The rear sockets of a monitor need a panel that takes plug forces off their solder joints and earths the set. Datum in mm: x from the centreline, z up from the desk, y back from the set's front.

- Room: socket faces at y 283, cover's inside wall at y 285; the panel must be able to shift 1 in y.
- BNC barrels, 9.6, with bayonet studs 10.9 across: x 11 and 35, z 30 and 46.
- Mini-DIN, 12: (−11, 30).
- Phono barrels, 8.3: x −49 and −35, z 31 and 45.
- Socket screws, 3 diameter: x −42, −19, 3 and 27, z 38.
- Snap-in inlet: cut-out 20 × 27.5 at (100, 46).
- Cover screws, 4 × 16: (−71, 60) and (125, 50), through bosses on two springy tabs of the cover, which bear on the panel and let it shift.
- Main board: rear edge bears on it at z 14.7 to 16.3.
- Housing floor: top at z 8.3, with an opening 8 × 10.2 centred at x 100, y 274.5.
- Two M4 earth points.
- Load: 50 N either way at any plug, also with the cover off. 30,000 a year.

The 2 mm between sockets and cover must hold both the panel and 1 mm of movement, so the panel is 1 mm sheet. Galvanised steel conducts for the earth and suits a progressive die at this volume.

Flanges 16 mm deep along top and bottom make a stiff channel, 210 mm long and 65.65 mm high, with 1 mm inside bend radii. The board's edge meets the flat web above the lower bend.

One millimetre is too thin for a thread. Drawn collars add 1.1 mm at the two cover screws and at the two M4 earth points in the top flange, which gives the M4 screws three turns.

For unplugging with the cover off, a 6 × 9 mm tongue is lanced from the lower flange and bent down 15°. It drops into the floor's opening and catches after about 0.8 mm. 50 N on its 6 mm² end is 8 MPa, but the end lies 2.3 mm below the root. That puts 115 N·mm on the root's 1 mm³ (6 × 1² / 6), or 115 MPa of bending. The sum, 123 MPa, is under the 140 MPa or more at which mild galvanised sheet yields. The strip between the root and the flange's edge is only 2 mm wide and twists under the same 115 N·mm, half to each side. That is 117 MPa of shear (57.5 / (0.246 × 2 × 1²)), over the 81 MPa (140 / √3) at which such sheet may yield in shear, so the claw as drawn misses the 50 N with the cover off. It also stops the panel 0.2 mm short of its 1 mm of movement. The tongue's root must move back to 5 mm from the flange's edge, and the tongue must be 5.5 mm long and bent down 25°. Its end then lies as deep as before, the strip sees 40 MPa (57.5 / (0.291 × 5 × 1²)) and the claw catches after about 1.4 mm. A straight pull still needs a test. Off-centre pulls, which also turn the panel, need a test.

Holes clear the BNC barrels by 0.95 mm a side, their studs by 0.3 mm and the phono barrels by 0.6 mm.

CAD program (CadQuery, mm):

```python
"""Terminal bracket."""

import cadquery as cq

BACK = 288
WALL = 3
TRAY_END = BACK - WALL
PANEL_T, PANEL_X, PANEL_Z, PANEL_FLANGE, BEND_R = 1, (-78, 132), (8.35, 74), 16, 1
PANEL_FLOAT = 1
PANEL_BACK = TRAY_END - PANEL_FLOAT
PANEL_Y = PANEL_BACK - PANEL_T  # the board's edge bears on the bracket, which spares the jacks' solder
BNC_X, BNC_PITCH, PHONO_X, PHONO_PITCH, JACK_Z, YC_AT, JACK_SIDE, JACK_CLEAR = (35, 11), 16, -42, 14, 38, (-11, 30), 8, 3.4
JACK_SCREWS = [*((x - JACK_SIDE, JACK_Z) for x in BNC_X), (YC_AT[0] - JACK_SIDE, YC_AT[1] + JACK_SIDE), (PHONO_X, JACK_Z)]
JACK_HOLES = [*((x, JACK_Z + s * BNC_PITCH / 2, 11.5) for x in BNC_X for s in (-1, 1)), (*YC_AT, 12.5),
              *((PHONO_X + a * PHONO_PITCH / 2, JACK_Z + b * PHONO_PITCH / 2, 9.5) for a in (-1, 1) for b in (-1, 1))]
INLET_AT, INLET_HOLE = (100, 46), (20, 27.5)  # panel cut-out of a snap-in IEC 60320 C14 inlet
EARTH_X, FLANGE_Y, COLLAR_H, CLAW_X, CLAW_W, CLAW_L, CLAW_RISE = (72, 50), PANEL_BACK - 9.5, 1.1, 100, 6, 9, 15
PILOT = 3.2
PANEL_SCREWS = [(-71, 60), (125, 50)]


def across(y):
    """The upright plane at y; it extrudes toward the front."""
    return cq.Workplane("XZ", origin=(0, y, 0))


(x0, x1), (z0, z1), t = PANEL_X, PANEL_Z, PANEL_T


def channel(inset):
    """A block with its back edges rounded, inset from the outside of the bracket."""
    return (
        cq.Workplane("XY", origin=(x0, PANEL_BACK - PANEL_FLANGE, z0 + inset))
        .box(x1 - x0, PANEL_FLANGE - inset, z1 - z0 - 2 * inset, centered=False)
        .edges("|X and >Y")
        .fillet(BEND_R + t - inset)
    )


bracket = channel(0).cut(channel(t)).edges("|Z").edges("<Y").fillet(2)

for x, z, d in JACK_HOLES:
    bracket = bracket.cut(across(PANEL_BACK).center(x, z).circle(d / 2).extrude(t))
bracket = bracket.cut(across(PANEL_BACK).pushPoints(JACK_SCREWS).circle(JACK_CLEAR / 2).extrude(t))
bracket = bracket.cut(across(PANEL_BACK).center(*INLET_AT).rect(*INLET_HOLE).extrude(t).edges("|Y").fillet(1))

# Drawn collars take the cover screws and the M4 earth screws
bracket = (
    bracket
    .union(across(PANEL_Y).pushPoints(PANEL_SCREWS).circle((PILOT + t) / 2).extrude(COLLAR_H))
    .cut(across(PANEL_BACK).pushPoints(PANEL_SCREWS).circle(PILOT / 2).extrude(t + COLLAR_H))
)
earth = cq.Workplane("XY", origin=(0, 0, z1 - t - COLLAR_H)).pushPoints([(x, FLANGE_Y) for x in EARTH_X])
bracket = (
    bracket
    .union(earth.circle((4 + t) / 2).extrude(COLLAR_H))
    .cut(earth.circle(2).extrude(COLLAR_H + t))
)

# The claw is a lanced tab that drops into the opening in the housing's floor; lifting the bracket frees it
window = cq.Workplane("XY", origin=(CLAW_X, FLANGE_Y, z0)).box(CLAW_W, CLAW_L, t, centered=(True, True, False))
claw = (
    cq.Workplane("XY")
    .box(CLAW_W, CLAW_L, t, centered=(True, False, True))
    .rotate((0, 0, 0), (1, 0, 0), -CLAW_RISE)
    .translate((CLAW_X, FLANGE_Y - CLAW_L / 2, z0 + t / 2))
)
bracket = bracket.cut(window).union(claw)

result = bracket
```
